Two parallel beams of a robot gripper hang from a round wrist flange. The part between them must also set the beams square and parallel. Coordinates start at the wrist axis, with X along the beams.

- Above: a 63 mm flange with M5 threads at (±8, ±8) and two 4 mm dowels, 5 mm long, at (-22, 0) and (25, 0).
- Below: two 20 mm slotted profiles centred on y = ±26. Their top grooves have 5.2 mm mouths and take M4 slot nuts anywhere along X.
- The flange is already on the arm when the beams are fitted, so their screws are driven from above, beside it.
- A crash can push up with 150 N at x = 185, y = 140 mm.
- The gripper must stay light.
- 100 a year, with no tooling made for it.

A flat plate does the whole job, so it is laser-cut from 5 mm 6061-T6, with no tooling. At 84 x 72 mm it covers both beams to their outer faces.

The M4 holes stand at (±35, ±26), 43.6 mm from the axis. A 7 mm screw head there clears the flange's rim by 8.6 mm and can be driven from above.

Four 5 mm dowels pressed in at (±22, ±26) drop into the 5.2 mm grooves. With 0.2 mm of play over 44 mm, a beam can stand at most 0.26° out of line. All six dowel holes are drilled and reamed in one set-up, because a laser-cut edge would not hold their fits.

Tipping along X about the flange's edge, the crash pulls the far pair of beam screws with 150 x 153.5 / 66.5 = 346 N. At the M5 holes, 27 mm away, that bends the plate to about 37 MPa.

The part in build123d (millimetres):

```python
"""Bridge plate."""

from build123d import *

PROFILE = 20
BEAM_Y = 26
M4_CLEAR = 4.5
M5_CLEAR = 5.5
LEAD_IN = 0.3
BRIDGE_LENGTH, BRIDGE_THICKNESS, BRIDGE_CORNER = 84, 5, 5
BRIDGE_WIDTH = 2 * BEAM_Y + PROFILE
BRIDGE_SCREW_X = 35
BEAM_DOWEL = 5
BEAM_DOWEL_X = 22
CENTRE_HOLE = 8
HUB_SCREW_SPACING, BRIDGE_DOWEL = 16, 4
BRIDGE_DOWELS = [(-22, 0), (25, 0)]  # unequally far from the axis, so that the tool goes on one way only
DOWEL_PRESS = 0.02
DOWEL_PLAY = 0.03


def square_pattern(half_x, half_y):
    return [(i * half_x, j * half_y) for i, j in ((1, 1), (-1, 1), (-1, -1), (1, -1))]


HUB_SCREWS = square_pattern(HUB_SCREW_SPACING / 2, HUB_SCREW_SPACING / 2)
BRIDGE_SCREWS = square_pattern(BRIDGE_SCREW_X, BEAM_Y)
BEAM_DOWELS = square_pattern(BEAM_DOWEL_X, BEAM_Y)

with BuildPart() as bridge:
    with BuildSketch():
        RectangleRounded(BRIDGE_LENGTH, BRIDGE_WIDTH, BRIDGE_CORNER)
        with Locations(*BRIDGE_SCREWS):
            Circle(M4_CLEAR / 2, mode=Mode.SUBTRACT)
        with Locations(*HUB_SCREWS):
            Circle(M5_CLEAR / 2, mode=Mode.SUBTRACT)
        Circle(CENTRE_HOLE / 2, mode=Mode.SUBTRACT)
    extrude(amount=BRIDGE_THICKNESS)
    with Locations(*[(x, y, BRIDGE_THICKNESS) for x, y in BRIDGE_DOWELS]):
        CounterSinkHole((BRIDGE_DOWEL + DOWEL_PLAY) / 2, BRIDGE_DOWEL / 2 + LEAD_IN, counter_sink_angle=90)
    with Locations(*[(x, y, BRIDGE_THICKNESS) for x, y in BEAM_DOWELS]):
        CounterSinkHole((BEAM_DOWEL - DOWEL_PRESS) / 2, BEAM_DOWEL / 2 + LEAD_IN, counter_sink_angle=90)

result = bridge.part
```
